- Spreads process gas round an upright vessel to five risers.
- Datum: the vessel's axis; angles anticlockwise. The pipe lies level, and stays hold its centre line at radius 922 beside each riser.
- Risers: tubes of 19.05 that leave radially outward at 345°, 54°, 126°, 195° and 270°.
- Gas enters at the end near 195°. A 9.53 drain tube leaves downward, 40 past the 126° riser, and a welded plug closes the pipe's end there.
- The vessel's jacket has a radius of 821. An exhaust duct and its water hose block the way from 165° to 185°.
- Flow: 300 standard l/min of hydrogen with a chlorosilane that condenses below 44 °C and forms acid with damp air. A heated sleeve keeps the pipe at 70 °C.
- Six needed yearly.

Every joint is a possible leak of a poisonous gas, so I want one tube from end to end. The way round, open at the exhaust, is about 4.9 m, which one stock length covers. It is bent from 316L tube, 25.4 x 1.6.

The bore of 22.2 has 387 mm². At 70 °C and room pressure the 300 l/min become 377, which is 16 m/s at the inlet.

Instead of a rolled circle I use 13 straights with 12 bends of one radius, 100. A straight lies square to each riser, so the five 19.3 holes are drilled straight into the outer side, in line with the risers' ends. Each end runs on for 65 past its last riser, which leaves room for the inlet at one end, and for the drain's 9.8 hole in the underside at the other.

Into a hole of its own nominal width, a tube 0.1 over size does not enter. So the six holes are drilled 19.3 for the risers and 9.8 for the drain, which leaves such a tube at least 0.15 of play. The welds close the gap.

The part in CadQuery (millimetres):

```python
"""Gas main."""

import math
import cadquery as cq

NOZZLE_ANGLES = (345, 54, 126, 195, 270)
RISER_HOLE = 19.3  # takes a tube of 19.05 with play
MAIN_R = 922
MAIN_D = 25.4
GAS_WALL = 1.6
DRAIN_HOLE = 9.8  # takes a tube of 9.53 with play
MAIN_SIDES, MAIN_BEND, MAIN_TAIL = (195, 220, 245, 270, 295, 320, 345, 368, 391, 414, 438, 462, 486), 100, 65  # the straights' normals
DRAIN_V = 40


def polar(r, angle, v=0):
    """The point r along the ray at that angle, and v to its left."""
    c, s = math.cos(math.radians(angle)), math.sin(math.radians(angle))
    return r * c - v * s, r * s + v * c


def pin(d, at, along, long):
    """A round boss, or the room of a hole."""
    return cq.Workplane(cq.Plane(origin=at, normal=along)).circle(d / 2).extrude(long)


def main_run(d, bore):
    start, end = polar(MAIN_R, MAIN_SIDES[0], -MAIN_TAIL), polar(MAIN_R, MAIN_SIDES[-1], MAIN_TAIL)
    path = cq.Workplane("XY").moveTo(*start)
    for a, b in zip(MAIN_SIDES, MAIN_SIDES[1:]):
        half = math.radians(b - a) / 2
        v = (MAIN_R - MAIN_BEND) * math.tan(half)
        middle = polar((MAIN_R - MAIN_BEND) / math.cos(half) + MAIN_BEND, (a + b) / 2)
        path = path.lineTo(*polar(MAIN_R, a, v)).threePointArc(middle, polar(MAIN_R, b, -v))
    path = path.lineTo(*end).wire()
    section = cq.Plane(origin=(*start, 0), xDir=(0, 0, 1), normal=(*polar(0, MAIN_SIDES[0], 1), 0))
    return cq.Workplane(section).circle(d / 2).circle(bore / 2).sweep(path, transition="transformed")


DRAIN = (*polar(MAIN_R, MAIN_SIDES[-1], DRAIN_V), 0)


def main_branches():
    """The room of the five risers and of the drain."""
    return [pin(RISER_HOLE, (*polar(MAIN_R, a), 0), (*polar(1, a), 0), MAIN_D) for a in NOZZLE_ANGLES] + [pin(DRAIN_HOLE, DRAIN, (0, 0, -1), MAIN_D)]


main = main_run(MAIN_D, MAIN_D - 2 * GAS_WALL)
for branch in main_branches():
    main = main.cut(branch)

result = main
```
